- The base of a palm-sized servo: it closes the housing, keeps the circuit board up against its ledges and clamps the lead's grommet.
- Datum: outer base z = 0, centre x = y = 0.
- Housing above: 41 x 20, corners 1.2, seam at z 2.8; inside 38.5 x 17.5, with columns of 2.1 radius round the screws.
- Four screws, 2 mm, at x ±18.2, y ±7.7. Heads 3.5 across and 1.3 high bear at z 1.4 and may not stand below the base.
- Board 36.8 x 17, from x -19 to 17.8, its corners notched for the columns; underside at z 3.6, with motor tags hanging to z 2.9 and the lead's cores to z 2.
- Grommet at the +x end: neck opening 6 x 3, centred at z 2.7, shared with the housing; inside the wall a rubber flange 7.6 wide and 1 thick, from z 1.2 up.
- Dust and damp air; no immersion.
- 200,000 needed a year.

A shallow ABS tray does all of this in a two-plate mould parted on the seam. The floor is 1.2 thick, which leaves 1.7 mm under the lowest tags.

Lips 0.9 wide rise 0.6 above the seam into the housing. They keep dust out, and their tops at z 3.4 stop the board 0.2 mm after it leaves its ledges. They have 0.12 of play all round, so two mouldings that shrink differently still close.

Each corner has a recess 1.4 deep, so the screw heads lie 0.1 inside the base. A pad above it leaves 1.4 mm of plastic under the head, where a plain floor at that depth would be cut through.

At the lead's end the rim is notched 6 wide down to z 1.2, and the lip is left out to make room for the grommet's inner flange. The sides have 1 degree of draft and the base edge is rounded 0.5.

CAD program (CadQuery, mm):

```python
"""Bottom cover."""

import cadquery as cq

CASE_L = 41
CASE_W = 20
CORNER_R = 1.2
DRAFT = 0.5
COVER_H = 2.8  # seam of bottom cover and middle case
WALL = 1.25
FLOOR = 1.2
BASE_EDGE_R = 0.5
LIP_W, LIP_H, LIP_PLAY = 0.9, 0.6, 0.12  # dust lips at the seam, with room for the mouldings to shrink unlike
SCREW_X, SCREW_Y = 18.2, 7.7
SCREW_HEAD_D = 3.5
SCREW_SEAT = 1.4  # depth of the corner recesses
SCREW_CLEAR_D = 2.2
COLUMN_R = 2.1  # corner columns round the screws
SCREW_PLACES = [(sx * SCREW_X, sy * SCREW_Y) for sx in (-1, 1) for sy in (-1, 1)]
BOARD_PLAY = 0.2
BOARD_Z = COVER_H + LIP_H + BOARD_PLAY
LEAD_Z = 2.7
NECK_W = 6
NECK_H = 3


def level(z):
    return cq.Workplane("XY", origin=(0, 0, z))


def hanging(z):
    """A workplane at height z that faces down."""
    return cq.Workplane(cq.Plane((0, 0, z), (1, 0, 0), (0, 0, -1)))


def corners(radius, z, height):
    """The four corners of the case from height z up, each rounded about its screw."""
    side = 8
    return (
        level(z)
        .rarray(2 * (SCREW_X - radius) + side, 2 * (SCREW_Y - radius) + side, 2, 2)
        .rect(side, side)
        .extrude(height)
        .edges("|Z")
        .fillet(radius)
    )


def lips(length, width, z, height):
    """Four strips that fit inside a rim of this size, between its corner columns."""
    long, short = 2 * (SCREW_X - COLUMN_R) - 0.6, 2 * (SCREW_Y - COLUMN_R) - 0.6
    x = (length - LIP_W) / 2 - LIP_PLAY
    y = (width - LIP_W) / 2 - LIP_PLAY
    return (
        level(z)
        .pushPoints([(0, -y), (0, y)])
        .rect(long, LIP_W)
        .pushPoints([(-x, 0), (x, 0)])
        .rect(LIP_W, short)
        .extrude(height)
    )


length, width = CASE_L - 2 * WALL, CASE_W - 2 * WALL
recess_r = SCREW_HEAD_D / 2 + 0.15

cover = (
    hanging(COVER_H)
    .placeSketch(cq.Sketch().rect(CASE_L, CASE_W).vertices().fillet(CORNER_R))
    .extrude(COVER_H, taper=2 * DRAFT)
    .faces("<Z")
    .edges()
    .fillet(BASE_EDGE_R)
)

# Tray with a pad in each corner
tray = (
    level(FLOOR)
    .rect(length - 2 * LIP_PLAY, width - 2 * LIP_PLAY)
    .extrude(COVER_H - FLOOR)
    .cut(corners(recess_r + 1.1, FLOOR, COVER_H - FLOOR))
)
cover = cover.cut(tray)

# Lips that enter the middle case and keep the board on its ledges
cover = (
    cover.union(lips(length, width, FLOOR, COVER_H + LIP_H - FLOOR))
    .faces(">Z")
    .edges("<X or >X or <Y or >Y")
    .chamfer(0.3)
)

# Recesses for the screw heads
cover = cover.cut(corners(recess_r, 0, SCREW_SEAT))
cover = cover.cut(level(0).pushPoints(SCREW_PLACES).circle(SCREW_CLEAR_D / 2).extrude(COVER_H))

# Notch for the grommet's neck and inner flange
cover = (
    cover.cut(cq.Workplane().box(4 * WALL, NECK_W, NECK_H).translate((CASE_L / 2, 0, LEAD_Z)))
    .cut(
        cq.Workplane()
        .box(2 * LIP_W, 2 * (SCREW_Y - recess_r - 1.1), BOARD_Z, centered=(False, True, False))
        .translate((length / 2 - LIP_PLAY - 2 * LIP_W, 0, FLOOR))
    )
    .cut(
        cq.Workplane()
        .box(2 * LIP_W, 2 * (SCREW_Y - COLUMN_R), LIP_H, centered=(False, True, False))
        .translate((length / 2 - 2 * LIP_W, 0, COVER_H))
    )
)

result = cover
```
